- Keeps water and stones from a robot's tyre off the deck and its instruments.
- Datum: the wheel's axis, and the face of a steel pad on the hull's side.
- Pad: 140 long and 30 high, centred over the wheel 156 above the axis, with two M6 threads 100 apart. It is the only fixing; the wall beside it must not be drilled.
- Tyre: radius 145, from 53 to 133 out from the pad. The rim's lip ends at 139.
- A lifting handle's feet end 180 above the axis, 80 either side of it.
- Load: its own weight, and stones thrown up at 1 m/s. People reach past it to the handle.
- Outdoors, hosed down. 240 a year.

A roof over the tyre, hung from one pad, suits folded sheet: laser, deburring, three bends, paint. I use 3 mm S235. Its weight of about 1 kg loads the bend at the pad with only some 3 MPa, so the thickness is there for knocks.

The top lies 178 above the axis. That passes 2 mm below the handle's feet and leaves 30 mm over the tyre for mud. The sheet reaches 139 out, flush with the rim's lip, so it covers the tread and adds no width. A flat of 176 runs into two flaps that slope down at 32 degrees, to 137 before and behind the axis.

A flange 140 long and 36 deep takes the two screws. Slots of 3 mm at its ends let it fold without tearing the flat. The outer corners are rounded to 10 for the hands that reach past. Left square, the cut edges could cut those hands and would hold paint badly, so the deburring brush breaks them by 0.3 all round before the sheet is folded.

CAD program (CadQuery, mm):

```python
"""Mudguard.

x runs outward from the pad's face, y along the hull from above the wheel's axis, z up from the guard's top, which lies 178 above that axis.
GUARD_X is measured from the robot's centre plane, GUARD_Z from the ground.
"""

import math
import cadquery as cq

CLEAR = {3: 3.4, 4: 4.5, 5: 5.5, 6: 6.6, 8: 9, 10: 11}  # ISO 273 medium
SHEET_BREAK = 0.3  # the cut edges are broken with the brush, before folding
HULL_W = 406
SIDE_X = HULL_W / 2
PAD_L = 140
PAD_T = 8
PAD_HOLES = 100
GUARD_X, GUARD_Z, GUARD_T, GUARD_FLAT, GUARD_SLOPE, GUARD_ANGLE, GUARD_DROP = 350, 323, 3, 176, 58, 32, 36
GUARD_PAD_Z = GUARD_Z - 22


def is_long(edge, length):
    return abs(edge.Length() - length) < 1e-3


def is_cut_edge(edge):
    """Whether a side of the folded sheet meets its cut rim in this edge."""
    if is_long(edge, GUARD_T):  # across the sheet, but for the ends of the reliefs
        return abs(edge.tangentAt(0.5).y) > 0.99
    if is_long(edge, wide):  # the guard's bend lines
        return False
    if is_long(edge, PAD_L):  # the flange's bend lines, but not its lower rim
        return edge.Center().z < -GUARD_DROP / 2
    return True


half, wide = GUARD_FLAT / 2, GUARD_X - SIDE_X - PAD_T
angle = math.radians(GUARD_ANGLE)
run, drop = GUARD_SLOPE * math.cos(angle), GUARD_SLOPE * math.sin(angle)
inner = half - GUARD_T * math.tan(angle / 2)
tip = (half + run - GUARD_T * math.sin(angle), -drop - GUARD_T * math.cos(angle))

guard = (
    cq.Workplane("YZ")
    .polyline([
        (half + run, -drop), (half, 0), (-half, 0), (-half - run, -drop),
        (-tip[0], tip[1]), (-inner, -GUARD_T), (inner, -GUARD_T), tip,
    ])
    .close()
    .extrude(wide)
)
guard = guard.edges("|X").edges(">>Z[-2]").fillet(GUARD_T)
guard = guard.edges("|X").edges(">Z").fillet(2 * GUARD_T)
guard = guard.edges(">X").filter(lambda e: is_long(e, GUARD_T)).fillet(10)

# reliefs beside the flange
guard = guard.cut(
    cq.Workplane("XY", origin=(0, 0, -GUARD_T)).box(6 * GUARD_T, PAD_L + 2 * GUARD_T, 3 * GUARD_T)
)

flange = (
    cq.Workplane("XZ")
    .moveTo(4 * GUARD_T, 0)
    .lineTo(2 * GUARD_T, 0)
    .tangentArcPoint((0, -2 * GUARD_T), relative=False)
    .lineTo(0, -GUARD_DROP)
    .lineTo(GUARD_T, -GUARD_DROP)
    .lineTo(GUARD_T, -2 * GUARD_T)
    .tangentArcPoint((2 * GUARD_T, -GUARD_T), relative=False)
    .lineTo(4 * GUARD_T, -GUARD_T)
    .close()
    .extrude(PAD_L / 2, both=True)
)
guard = guard.union(flange)
guard = guard.edges().filter(is_cut_edge).chamfer(SHEET_BREAK)

holes = (
    cq.Workplane("YZ")
    .pushPoints([(k * PAD_HOLES / 2, GUARD_PAD_Z - GUARD_Z) for k in (-1, 1)])
    .circle(CLEAR[6] / 2)
    .extrude(GUARD_T)
)
result = guard.cut(holes)
```
